A small stepper motor that drives a syringe plunger stands upright in a window of a 4 mm slider plate, and this piece carries it. Taking the plate's front face and the motor's axis as datum, the axis lies 6 mm behind that face, the window is 37.2 mm wide, and two 2.9 mm holes pass through the plate 22.5 mm to either side; the motor is 35.2 mm square with a 22 mm pilot and M3 threads on a 26 mm square. At the bottom of the slider's travel the piece also lands on a rubber stop about 22 mm behind the front face, with up to 38 N; 800 a year.

I mill one flat plate, 35 mm square and 5 thick. It dips through the window with 1.1 mm to spare on each side. Two ears, 9 mm deep, reach out to 26.5 mm from the axis and bear on the slider's front face, which sets the axis 6 mm behind it.

Screws come from the back of the slider into M2.5 threads along the ears. In 5 mm of thickness they keep 1.25 mm on either side.

The motor's four screws are countersunk. They centre it, because the 22.2 mm bore leaves the pilot 0.2 mm of play.

The stop is the hard case: 38 N x 22 mm = 840 N mm. At the shoulder the bore leaves 16 mm of width, so 16 x 5² / 6 = 67 mm³ and 12.5 MPa. The ears tip over their edge, 2.5 mm from the screws, which puts about 170 N on each. Black anodised 6061 does this easily.

The model, in CadQuery:

```python
"""Plunger bracket, drawn upside down: the motor's axis is x = y = 0, +z points down in the machine, and +y points to the front, so the slider's front face lies at y = 6."""

import cadquery as cq

CLEAR = {2.5: 2.9, 3: 3.4, 4: 4.5, 5: 5.5}
NEMA14_HOLES = 26
MOTOR_PILOT = 22
PLATE_T = 5
SLIDER_FRONT = -31
GEAR_MODULE = 0.5
MOTOR_GEAR_TEETH = 20
SCREW_GEAR_TEETH = 28
SCREW_Y = -37
PLUNGER_MOTOR_Y = SCREW_Y + GEAR_MODULE * (MOTOR_GEAR_TEETH + SCREW_GEAR_TEETH) / 2
PLUNGER_BRACKET_SCREWS = (-22.5, 22.5)


def sink(seats, m):
    """Clearance hole, countersunk for ISO 10642."""
    return seats.cskHole(CLEAR[m], 2.25 * m, 90)


def motor_bracket(size, shoulder, screws):
    """The motor's face lies on z = 0; the plate dips through the slider, and its ears bear on the slider's front."""
    reach = screws + 4
    ears = cq.Workplane("XY").center(0, shoulder + 9 / 2).rect(2 * reach, 9).extrude(PLATE_T)
    return (
        cq.Workplane("XY")
        .rect(size, size)
        .extrude(PLATE_T)
        .union(ears)
        .copyWorkplane(cq.Workplane("XZ", origin=(0, shoulder, 0)))
        .pushPoints([(s * screws, PLATE_T / 2) for s in (-1, 1)])
        .hole(2.5, 9)
    )


top = cq.Workplane("XY", origin=(0, 0, PLATE_T))

bracket = motor_bracket(35, PLUNGER_MOTOR_Y - SLIDER_FRONT, PLUNGER_BRACKET_SCREWS[1])
bracket = bracket.copyWorkplane(top).hole(MOTOR_PILOT + 0.2)
bracket = sink(bracket.copyWorkplane(top).rarray(NEMA14_HOLES, NEMA14_HOLES, 2, 2), 3)

result = bracket
```
